- Lid over the motor and belt in a robot's elbow; taken off for service.
- Datum: the aluminium housing's flat seat, z up; x forward from the elbow axis, y left.
- The seat runs from x = −10 to 155 between raised ends and is about 112 mm wide.
- The lid lies flush with the housing round it: 18 mm high at the rear, 13 mm at the front.
- M4 threads at x = 0, 96 and 145, y = ±46.
- A motor 40 mm wide rises to z = 10.7, between x = 28 and 118. Its mounting plate, 68 mm wide, rises to z = 11.7, between x = 118 and 121.
- Two metal stop pads rise through the lid from x = 52 to 88, outward of y = ±21.5.
- Gaps under 1 mm (IP40). Knocks, no working load.
- 4,000 a year; 10 to 40 °C.

A curved lid with six screw wells, at 4,000 a year, suits injection moulding. PC-ABS is tough enough for knocks.

The wall is 2.5 mm thick, which leaves about 4 mm above the motor's upper corners and 2.5 mm above those of its plate. The screws sit in wells, so their heads bear on 2.5 mm of plastic at the seat and the bosses stand on metal when tightened.

Two notches let the stop pads through, so a crash never loads the plastic. Between them a bridge 42 mm wide spans the motor.

The edges stand 0.3 mm off the metal at the seat and open by 1° of draft to about 0.6 mm at the top, under the 1 mm limit. Over 30 °C the lid grows 165 × 47 × 10⁻⁶ × 30 = 0.23 mm more than aluminium, which the two ends take up.

The part in CadQuery (millimetres):

```python
"""Elbow top cover. The origin is on the elbow axis, so the seat lies at z = 97."""

import math
import cadquery as cq


def grid(us, vs):
    return [(u, v) for u in us for v in vs]


CLEAR = {3: 3.4, 4: 4.5, 5: 5.5, 6: 6.6, 8: 9, 10: 11, 12: 13.5}
SEAM = 0.3  # gap where two shells butt
DRAFT, FLANK_CROWN, SIDE_CROWN = 1.5, 4, 2
ELBOW_ROWS = ((-8, -62, 115, 57, 14), (20, -62, 115, 57, 14), (115, -39, 115, 57, 14), (175, -21, 107, 57, 16), (225, -14, 101, 55, 21),
              (276, -10, 94, 53, 28))
ELBOW_STEP, ELBOW_TAIL = 9, (-72, 62, 46, 14)
COVER_WALL = 2.5
COVER_SCREW, COVER_SINK, COVER_BOSS, COVER_DRAFT = 4, 8, 11.4, 1
ELBOW_TOP = 97
TOP_COVER_SPAN = (-10, 155)
STOP_PADS, STOP_PADS_APART = (52, 88), 43  # here the casting rises through the top cover on both sides, for the buffers of axis 3
TOP_COVER_SPOTS = grid((0, 96, 145), (-46, 46))
COVER_RISE = 60
COVER_FLARE = COVER_RISE * math.tan(math.radians(COVER_DRAFT))


def row_outline(x, y0, y1, z, r):
    """The outline across X at x: y0 to y1 high, z wide to both sides of the parting; drafted, crowned flanks and corners of radius r."""
    lean, low, high = (math.radians(t) for t in (DRAFT, FLANK_CROWN, 90 - SIDE_CROWN))
    a, b = (y1 - y0) / 2 - r * (math.cos(low) - math.cos(high)), z - r * (math.sin(high) - math.sin(low))
    p, q, u, v = math.cos(lean) - math.cos(low), math.cos(high), math.sin(low) - math.sin(lean), 1 - math.sin(high)
    spots = [((y1 - y0) / 2, 0)]
    for radius, first, last in (((a * v - b * q) / (p * v - u * q), lean, low), (r, low, high)):
        s, h = spots[-1]
        spots += [(s + radius * (math.cos(t) - math.cos(first)), h + radius * (math.sin(t) - math.sin(first))) for t in ((first + last) / 2, last)]
    spots += [(0, z), *((-s, h) for s, h in spots[::-1])]
    return cq.Wire.assembleEdges([
        cq.Edge.makeThreePointArc(*(cq.Vector(x, -way * h, (y0 + y1) / 2 + way * s) for s, h in spots[k:k + 3]))
        for way in (1, -1) for k in range(0, 10, 2)
    ])


def even(rows, step):
    """Rows at even steps, on curves that pass through the given ones and never overshoot them."""
    steps = [math.hypot(b[0] - a[0], max(abs(v - u) for u, v in zip(a[1:4], b[1:4]))) for a, b in zip(rows, rows[1:])]
    rates = [[(v - u) / h for u, v in zip(a, b)] for a, b, h in zip(rows, rows[1:], steps)]
    slopes = [rates[0], *([2 * p * q / (p + q) if p * q > 0 else 0 for p, q in zip(a, b)] for a, b in zip(rates, rates[1:])), rates[-1]]
    out, count = [], round(sum(steps) / step) + 1
    for i in range(count):
        s, k = i * sum(steps) / (count - 1), 0
        while k < len(steps) - 1 and s > steps[k]:
            s, k = s - steps[k], k + 1
        t, h = s / steps[k], steps[k]
        out.append([(1 + 2 * t) * (1 - t) ** 2 * a + t * (1 - t) ** 2 * h * p + t * t * (3 - 2 * t) * b + t * t * (t - 1) * h * q
                    for a, b, p, q in zip(rows[k], rows[k + 1], slopes[k], slopes[k + 1])])
    return out


def skin(wall=0):
    """The elbow's outer body, lofted through its rows; with wall, the room inside it."""
    rows, last = ELBOW_ROWS, len(ELBOW_ROWS) - 1

    def inset(k, i):
        a, b = rows[max(k - 1, 0)], rows[min(k + 1, last)]
        return wall * math.hypot(1, (b[i] - a[i]) / (b[0] - a[0]))

    sized = [(x, y0 + inset(k, 1), y1 - inset(k, 2), z - inset(k, 3), max(r - max(inset(k, i) for i in (1, 2, 3)), 3))
             for k, (x, y0, y1, z, r) in enumerate(rows)]
    _, y0, y1, z, r = sized[0]
    end, *radii = ELBOW_TAIL
    tail = []
    for turn in range(5, 85, 5):
        ahead = (max(radii) - wall) * (1 - math.cos(math.radians(turn)))
        low, high, side = (q - wall - math.sqrt((q - wall) ** 2 - max(q - wall - ahead, 0) ** 2) for q in radii)
        tail.append((end + wall + ahead, y0 + low, y1 - high, z - side, r))
    wires = [row_outline(*row) for row in even(tail + sized, ELBOW_STEP)]
    return cq.Workplane(obj=cq.Solid.makeLoft(wires))


def turned(*outline):
    """A body of revolution about z, from (radius, z) corners."""
    body = cq.Workplane("XZ").polyline(outline).close().revolve(360, (0, 0, 0), (0, 1, 0))
    return body.rotate((0, 0, 0), (0, 0, 1), 17)


def beyond(xs, ys, grow, flare):
    """All that lies above the seat, within these limits; with flare it widens upward."""
    (x0, x1), (y0, y1) = xs, ys
    wide, deep = x1 - x0 + 2 * grow, y1 - y0 + 2 * grow
    return (
        cq.Workplane("XY", origin=((x0 + x1) / 2, (y0 + y1) / 2, ELBOW_TOP))
        .rect(wide, deep)
        .workplane(offset=COVER_RISE)
        .rect(wide + 2 * flare, deep + 2 * flare)
        .loft(ruled=True)
    )


def cover_limits():
    limits = beyond(TOP_COVER_SPAN, (-600, 600), -SEAM, -COVER_FLARE)
    for way in (-1, 1):
        notch = sorted((way * STOP_PADS_APART / 2, way * 90))
        limits = limits.cut(beyond(STOP_PADS, notch, SEAM, COVER_FLARE))
    return limits


def cover_outside():
    """The elbow's skin beyond the cover's seat, with a well for each screw."""
    hole, sink = CLEAR[COVER_SCREW] / 2, COVER_SINK / 2
    well = turned((0, 0), (hole, 0), (hole + 0.05, COVER_WALL), (sink, COVER_WALL), (sink + COVER_FLARE, COVER_RISE), (0, COVER_RISE))
    body = skin().intersect(cover_limits())
    for x, y in TOP_COVER_SPOTS:
        body = body.cut(well.translate((x, y, ELBOW_TOP)))
    return body


def cover_room():
    boss = turned((0, -1), (COVER_BOSS / 2, -1), (COVER_BOSS / 2 + COVER_FLARE, COVER_RISE), (0, COVER_RISE))
    room = skin(COVER_WALL)
    for x, y in TOP_COVER_SPOTS:
        room = room.cut(boss.translate((x, y, ELBOW_TOP)))
    return room


result = cover_outside().cut(cover_room())
```
